Design the mount for a single lens, the second from the front in a microscope objective. It is one link in a clamped column, so its length helps to set the air gaps. Heights are measured forward from its rear face.

- Guide: a 26.4 mm bore, with 0.005 mm of play.
- Rear neighbour: a flat ring face, 24.2 to 25.7 mm. The lens inside it bulges up to 0.37 past the datum, at 72 mm radius.
- Front neighbour: a flat ring with a 24.4 mm hole, at height 3.6. It is chosen from 0.3 to 0.7 thick; the part beyond it has a mouth 24.2 mm wide, which narrows at 45° to 23.2.
- Lens: 23.6 mm across, edge 1.5 thick. The rear face bulges backward at 39.1 mm radius, with its vertex at 0.67.
- Light at that face: 22.5 mm wide.
- Axial load: 440 N, none of it through the lens.
- 5 to 40 C.
- Quantity: 3,000 a year.

The clamp force has to pass around the lens, so the cell is a plain ring, 3.6 mm long, whose two end faces carry it. The smaller contact, at the rear, is about 59 mm² and sees 7.5 MPa.

The lens drops in from the front and rests on the inner edge of a seat 22.8 mm across, 2.37 mm above the rear face. That leaves 0.15 mm around the light. The bore of 23.7 mm gives a 0.05 mm film of adhesive, fed from a cone that also leads the lens in. The lens's rim stands 0.4 mm out of the front, inside the neighbour's hole. With the thinnest ring it reaches 0.1 mm into the mouth beyond, which is still 24.0 mm wide there and clears it.

Brass turns well and the outside can be diamond-turned to 26.395 mm, to suit the gauged bore. Seat, lens bore and outside are cut in one chucking. All but the fitted diameter is blackened.

The part in FreeCAD (millimetres):

```python
"""Singlet cell."""

import FreeCAD as App
import Part
from FreeCAD import Vector
from math import copysign, sqrt

PARFOCAL, WORKING_DISTANCE = 95, 20
SHOULDER_Z = 5
TIP_Z = SHOULDER_Z + PARFOCAL - WORKING_DISTANCE
EDGE = 0.2
TUBE_BORE = 26.4
RING_L = 9.5
CAP_LIP_Z = 74
FRONT_LENS_D, FRONT_POLISHED_D, FRONT_LENS_SUNK = 22, 20, 0.3
NOSE_CLEAR_D = 21.2
CELL_PLAY = 0.005  # on the diameter; each bore is air-gauged, and its cells are diamond-turned to suit it
CENTRING_PLAY, GLUE_GAP = 0.3, 0.1  # on the diameter
CELL_D, CENTRING_D = (TUBE_BORE - play for play in (CELL_PLAY, CENTRING_PLAY))
LENS_D = 23.6
CLEAR_D = 22.8
REAR_LENS_D = 12
WELL_W, WELL_DEPTH = 0.25, 0.5  # a cone leads each lens in, and leaves a well for the adhesive beside its rim
STACK = {"Nose": 1.4, "Shim": 0.5, "Singlet cell": 3.6, "Centring cell": 11, "First doublet cell": 8.5,
         "Second doublet cell": 7, "Spacer": 18, "Rear cell": 8.5, "Retaining ring": RING_L}  # lengths (the nose's flange only)
STACK_Z = {name: CAP_LIP_Z - sum(list(STACK.values())[:k + 1]) for k, name in enumerate(STACK)}
FACES = [(-38.3, 4.4), (-17, 1.2),  # front meniscus
         (255, 3.6), (-39.1, 0.3),  # singlet
         (72, 5), (-25.7, 1.6), (31.5, 4.5), (-64, 0.3),  # triplet
         (67, 1.5), (25.9, 4.7), (-119, 0.3),  # first doublet
         (22.1, 5.5), (-72, 1.7), (190, 21.3),  # second doublet
         (-38.9, 2), (-14.2, 3), (12.5, 0)]  # negative rear doublet
POLISHED_D = {0: FRONT_POLISHED_D, 13: 22, 16: 10}  # hollow faces that end in a flat land
FLUORIDE = "calcium fluoride crystal"
LENSES = {  # its front face, diameter, six-digit glass code or crystal, grams
    "Front lens": (0, FRONT_LENS_D, 651559, 4.6),
    "Singlet lens": (2, LENS_D, FLUORIDE, 3.6),
    "Triplet front lens": (4, LENS_D, 497816, 5.0),
    "Triplet middle lens": (5, LENS_D, 638424, 5.8),
    "Triplet rear lens": (6, LENS_D, FLUORIDE, 3.9),
    "First doublet front lens": (8, LENS_D, 638424, 3.3),
    "First doublet rear lens": (9, LENS_D, FLUORIDE, 4.2),
    "Second doublet front lens": (11, LENS_D, FLUORIDE, 4.7),
    "Second doublet rear lens": (12, LENS_D, 517642, 2.6),
    "Rear doublet front lens": (14, REAR_LENS_D, 847238, 0.6),
    "Rear doublet rear lens": (15, REAR_LENS_D, 618634, 1.7)}
CELLS = {  # outside diameter, clear diameter of its seat, its lenses from the seat forward
    "Nose": (CELL_D, NOSE_CLEAR_D, ["Front lens"]),
    "Singlet cell": (CELL_D, CLEAR_D, ["Singlet lens"]),
    "Centring cell": (CENTRING_D, CLEAR_D, ["Triplet rear lens", "Triplet middle lens", "Triplet front lens"]),
    "First doublet cell": (CELL_D, CLEAR_D, ["First doublet rear lens", "First doublet front lens"]),
    "Second doublet cell": (CELL_D, POLISHED_D[13], ["Second doublet rear lens", "Second doublet front lens"]),
    "Rear cell": (CELL_D, POLISHED_D[16], ["Rear doublet rear lens", "Rear doublet front lens"])}


def sag(face, d):
    """How far an optical face lies behind its vertex at diameter d."""
    radius, d = FACES[face][0], min(d, POLISHED_D.get(face, d))
    return radius - copysign(sqrt(radius ** 2 - d ** 2 / 4), radius)


def vertex_z(face):
    return TIP_Z - FRONT_LENS_SUNK + sag(0, FRONT_LENS_D) - sum(t for _, t in FACES[:face])


def lens_bore(cell, length):
    """The corners of a cell's bore from its mouth to the edge of its seat, as (diameter, height over its rear face)."""
    _, clear_d, lenses = CELLS[cell]
    (rear, d), front = LENSES[lenses[0]][:2], LENSES[lenses[-1]][0]
    seat = round(vertex_z(rear + 1) - sag(rear + 1, clear_d) - STACK_Z[cell], 2)
    well = round(min(length, vertex_z(front) - sag(front, d) - STACK_Z[cell]) - WELL_DEPTH, 1)
    bore = d + GLUE_GAP
    return [(bore + 2 * WELL_W, length), (bore, well), (bore, seat), (clear_d, seat)]


def section(*corners):
    """The half section of a turned piece, from corners given as (diameter, height)."""
    points = [Vector(d / 2, 0, z) for d, z in corners]
    return Part.Face(Part.makePolygon(points + points[:1]))


name = "Singlet cell"

(d, clear_d, _), length = CELLS[name], STACK[name]
profile = section((clear_d, 0), (d - 2 * EDGE, 0), (d, EDGE),
                  (d, length - EDGE), (d - 2 * EDGE, length), *lens_bore(name, length))
cell = profile.revolve(Vector(0, 0, 0), Vector(0, 0, 1), 360)

result = cell
Part.show(result)
```
